- Holds the sight glass of an oil box in place and shows the user the lowest and highest oil level.
- The glass is a disc of 40 mm, 4 mm thick, between two flat rubber rings of 40 x 30 x 2 mm. The recess for all three is 7.2 mm deep, in a flat cast face.
- Round the recess: four M4 threads on a radius of 27 mm, at 45° to the vertical.
- Levels: 3 mm below and 5 mm above the glass's centre.
- The view through the rings, 30 mm wide, must stay open.
- Up to 0.5 bar inside the box, oil at up to 80 °C, outside wiped with solvent.
- The marks must last as long as the pump.
- Yearly need: 2,400.

Glass breaks if it is clamped hard, so the screws mustn't decide the pressure on it. The pack is 8 mm high and the recess 7.2 mm. A flat ring drawn down onto the casting squeezes each rubber by 0.4 mm, or 20%, and then stops. The 0.5 bar inside adds only 63 N.

The ring is 66 mm outside and 3 mm thick, with a 30 mm window that matches the rubbers. Four 4.5 mm holes take the screws, with 3.75 mm of metal outside them.

Printed marks would come off with solvent, so I cut them into the metal, 0.3 mm deep. There are two short lines on each side of the window, at -3 and +5 mm, and the eye joins them across the glass.

The four holes also let the ring go on upside down, and the lines alone don't show the mistake: the marks would then stand at -5 and +3 mm, both 2 mm too low. So I engraved the word MAX above the upper right-hand line, in letters 3 mm high and as deep as the lines. If the ring is upside down, so is the word.

Aluminium 5052 sheet engraves cleanly, is laser cut to shape and takes an anodised finish that stands wiping.

The model, in CadQuery:

```python
"""Bezel."""

import cadquery as cq

WINDOW_D = 30
BEZEL_T = 3
OIL_MARKS = (-3, 5)
BEZEL_D = 66
BEZEL_R = 27
TICK_X = (WINDOW_D / 2 + 1, WINDOW_D / 2 + 7)
# outlines of M, A and X, 3 high, and last the eye of the A
LETTERS = [
    [(0, 0), (0, 3), (0.6, 3), (1.5, 1.4), (2.4, 3), (3, 3), (3, 0), (2.5, 0), (2.5, 2), (1.7, 0.6), (1.3, 0.6), (0.5, 2), (0.5, 0)],
    [(3.5, 0), (4.7, 3), (5.3, 3), (6.5, 0), (5.9, 0), (5.6, 0.75), (4.4, 0.75), (4.1, 0)],
    [(7, 0), (8.2, 1.5), (7, 3), (7.6, 3), (8.5, 1.875), (9.4, 3), (10, 3), (8.8, 1.5), (10, 0), (9.4, 0), (8.5, 1.125), (7.6, 0)],
    [(4.6, 1.25), (5, 2.25), (5.4, 1.25)],
]

# lowest and highest oil level
ticks = (
    cq.Workplane("XY", origin=(0, 0, BEZEL_T))
    .pushPoints([(s * sum(TICK_X) / 2, y) for y in OIL_MARKS for s in (1, -1)])
    .rect(TICK_X[1] - TICK_X[0], 0.2)
    .extrude(-0.3)
)

# MAX above the upper right-hand line shows which way up the ring goes
word = cq.Workplane("XY", origin=(TICK_X[0], OIL_MARKS[1] + 1, BEZEL_T))
for outline in LETTERS:
    word = word.polyline(outline).close()
word = word.extrude(-0.3)

result = (
    cq.Workplane("XY")
    .circle(BEZEL_D / 2)
    .circle(WINDOW_D / 2)
    .extrude(BEZEL_T)
    .cut(
        cq.Workplane("XY")
        .polarArray(BEZEL_R, 45, 360, 4)
        .circle(2.25)
        .extrude(BEZEL_T)
    )
    .cut(ticks)
    .cut(word)
)
```
